Design the lower half of the clamp that holds a wheel motor's fixed axle on a service robot. There are two per robot, 300 robots a year, so 600 blocks.

Datum: the top of the 8 mm steel base plate, below the middle of the clamp. The axle is level, 16 mm in diameter, with its centre 34.5 mm up. Its 16 mm part is 36 mm long and ends outboard at a shoulder; the tyre's middle is 25 mm beyond that. A clamp cap, 56 x 34 mm, presses on a flat on top of the axle. Its underside is 0.5 mm above the axle's centre, and its four M6 screws stand 38 mm apart across the axle and 18 mm along it. The plate has 6.6 mm holes on the same pattern, and two 5 mm dowels that stand 6 mm proud, 22 mm apart along the axle.

The wheel pushes up with 432 N, and the motor twists the axle with 10 N·m at peak. Indoor use.

The wheel pushes the axle up, away from the plate, so the block works in tension through its screws. Taking moments about its inboard edge, 432 N × 59 mm puts about 450 N on each outer M6, which is light work for it.

I mill the block from 6061-T6 in two set-ups; at 600 a year a casting tool isn't worth it. The footprint follows the cap, 56 x 34 mm, which supports the axle up to its shoulder.

The seat is a round 16 mm trough. The block stops at 33.5 mm, 1 mm below the axle's centre, which leaves a 1.5 mm gap under the cap. The screws therefore clamp the axle and never just close the two halves.

The four holes are drilled through at 5 mm and tapped M6, 15 mm deep from each face, for plate screws below and cap screws above. Two 5.05 mm holes, 8 mm deep, drop over the dowels and set the axle square.

The model, in build123d:

```python
"""Axle block."""

from build123d import *

PITCH = {2.5: 0.45, 3: 0.5, 4: 0.7, 5: 0.8, 6: 1.0}
LEAD_IN = 0.5
SHELL_Z = 21
BASE_T = 8
BASE_TOP = SHELL_Z + BASE_T
WHEEL_D = 127
AXLE_Z = WHEEL_D / 2
AXLE_D = 16
BLOCK_L, BLOCK_W, BLOCK_R, BLOCK_TAP = 56, 34, 3, 15
BLOCK_H = AXLE_Z - 1 - BASE_TOP
BLOCK_SCREWS = (38, 18)
DOWEL_D = 5
DOWEL_PITCH = 22
DOWEL_DEPTH = 8
DOWEL_PLAY = 0.05
LOW = (Align.CENTER, Align.CENTER, Align.MIN)

with BuildPart() as block:
    with BuildSketch():
        RectangleRounded(BLOCK_L, BLOCK_W, BLOCK_R)
    extrude(amount=BLOCK_H)
    with Locations((0, 0, AXLE_Z - BASE_TOP)):
        Cylinder(AXLE_D / 2, BLOCK_W, rotation=(90, 0, 0), mode=Mode.SUBTRACT)  # seat of the axle
    with GridLocations(*BLOCK_SCREWS, 2, 2):
        Hole((6 - PITCH[6]) / 2)
        with Locations((0, 0, 0), (0, 0, BLOCK_H - BLOCK_TAP)):
            Cylinder(3, BLOCK_TAP, align=LOW, mode=Mode.SUBTRACT)  # M6 from both faces
    with Locations(Plane.XY.rotated((180, 0, 0))), GridLocations(0, DOWEL_PITCH, 1, 2):
        CounterSinkHole((DOWEL_D + DOWEL_PLAY) / 2, DOWEL_D / 2 + LEAD_IN, DOWEL_DEPTH, 90)

result = block.part
```
